- Decorative front of a cabinet door: a herringbone of fine ribs at 45 degrees, in real pale wood to the bottom of the relief.
- It is glued to a flat core, 366 x 361 mm with its edging, and must come flush with the cabinet's front, 3 mm ahead of the core.
- The door must stay flush within 1 mm as the room's humidity changes.
- A bar handle stands on two 8 mm round posts, 22 mm from the right edge, 48 above and below mid-height. M4 screws come through from behind. The posts need a flat seat.
- Two hinge cups, 120 mm above and below mid-height, each leave only 3 mm of core behind the facing near the left edge.
- The shop has a router but no veneer press. 2,000 a year.

Real wood down to the groove bottoms calls for a thick top ply, but 3 mm of solid wood would pull the door as it swells. So the sheet is bought as three-ply: 2 mm paulownia planks on two crossed veneers. The remaining bow is to be tested.

A 120 degree V-cutter runs 1.2 mm deep, which leaves 0.8 mm of plank and 1.8 mm in all. Grooves are 4.2 mm wide at 7.1 mm pitch. Nine ribs make a plank 63.9 mm wide, so the plank joints fall under grooves. Each groove ends in a crossing groove or runs off the edge, so no cutter mark shows. The planks meet along three zigzag seams, and a 34 mm triangle with level grooves fills the notch at the foot of the middle one.

Under the handle, spots 8.2 mm across are cut to groove depth, so the posts stand flat. The 4.5 mm screw holes run through them.

The part in CadQuery (millimetres):

```python
"""Left facing, lying face up. The origin is the middle of its back; x runs to the door's right edge, y to its top."""

from math import radians, sqrt, tan
import cadquery as cq

BOTH = (-1, 1)
WIDTH = 1200
CASE_H = 395
BOARD = 15  # MDF, bought with 0.5 beech veneer on both faces
OPEN_BAY_W = 400
INNER_W, INNER_H = WIDTH - 2 * BOARD, CASE_H - 2 * BOARD
DOOR_BAY_W = (INNER_W - OPEN_BAY_W) / 2 - BOARD
DOOR_GAP = 2
DOOR_W, DOOR_H = DOOR_BAY_W - 2 * DOOR_GAP, INNER_H - 2 * DOOR_GAP
FACING_T = 3
RIB_PITCH, RIBS, PLANK_L, PLANKS = 7.1, 9, 222, 6  # ribs to a plank, planks to a column
PLANK_W = RIBS * RIB_PITCH
GROOVE_DEPTH, GROOVE_ANGLE, GROOVE_RUN_OUT = 1.2, 120, 3
GROOVE_W = 2 * GROOVE_DEPTH * tan(radians(GROOVE_ANGLE / 2))
TRIANGLE_H = 34  # the field of level ribs at the foot of the middle seam
POST_PITCH = 96
HANDLE_INSET = 22
SEAT_D, SEAT_DEPTH = 8.2, GROOVE_DEPTH  # the ribs are spot-faced away under the posts
M4_CLEAR = 4.5


def handle_holes(hand):
    """Handle screws; hand is -1 for the left door, 1 for the right."""
    return [(-hand * (DOOR_W / 2 - HANDLE_INSET), side * POST_PITCH / 2) for side in BOTH]


def on_door(start, way, length):
    """The stretch of a straight groove that lies on the door or in its run-out, as two points."""
    near, far = 0, length
    for at, step, size in zip(start.toTuple(), way.toTuple(), (DOOR_W, DOOR_H)):
        enter, leave = sorted((side * (size / 2 + GROOVE_RUN_OUT) - at) / step for side in BOTH)
        near, far = max(near, enter), min(far, leave)
    return [(start + way * near, start + way * far)] if far - near > 2 * GROOVE_RUN_OUT else []


def door_grooves():
    """Centre lines of four columns of planks. Each groove ends in a crossing groove or runs off the door."""
    rising, falling = cq.Vector(1, 1).normalized(), cq.Vector(1, -1).normalized()
    apex = cq.Vector(-PLANK_W / sqrt(8), TRIANGLE_H - DOOR_H / 2)
    lines = []
    for column, way in ((-1, falling), (0, -rising), (0, falling), (1, -rising)):
        for groove in range(0 if column == 0 else -RIBS, PLANKS * RIBS):
            plank, rib = divmod(groove, RIBS)
            start = apex + cq.Vector(column * PLANK_L * sqrt(2), plank * PLANK_W * sqrt(2))
            if way == falling:
                start += rising * (rib * RIB_PITCH)
            else:
                start += rising * PLANK_W - falling * (rib * RIB_PITCH)
            # A plank's first groove runs on across the end of its neighbour.
            lines += on_door(start, way, PLANK_L + (PLANK_W if rib == 0 else 0))
    drops = [rib * RIB_PITCH for rib in range(1, int(TRIANGLE_H / RIB_PITCH) + 1)]
    return lines + [(apex + cq.Vector(-drop, -drop), apex + cq.Vector(drop, -drop)) for drop in drops]


def vee_groove(start, end):
    run = end - start
    plane = cq.Plane(
        origin=start + cq.Vector(0, 0, FACING_T),
        xDir=cq.Vector(0, 0, 1).cross(run),
        normal=run,
    )
    return (
        cq.Workplane(plane)
        .polyline([(0, -GROOVE_DEPTH), (GROOVE_W / 2, 0), (-GROOVE_W / 2, 0)])
        .close()
        .extrude(run.Length)
    )


hand = -1

grooves = [vee_groove(start, end).val() for start, end in door_grooves()]
sheet = (
    cq.Workplane("XY")
    .box(DOOR_W, DOOR_H, FACING_T, centered=(True, True, False))
    .faces(">Z")
    .workplane(origin=(0, 0, FACING_T))
    .pushPoints(handle_holes(hand))
    .cboreHole(M4_CLEAR, SEAT_D, SEAT_DEPTH)
    .cut(cq.Workplane("XY").newObject(grooves))
)

result = sheet
```
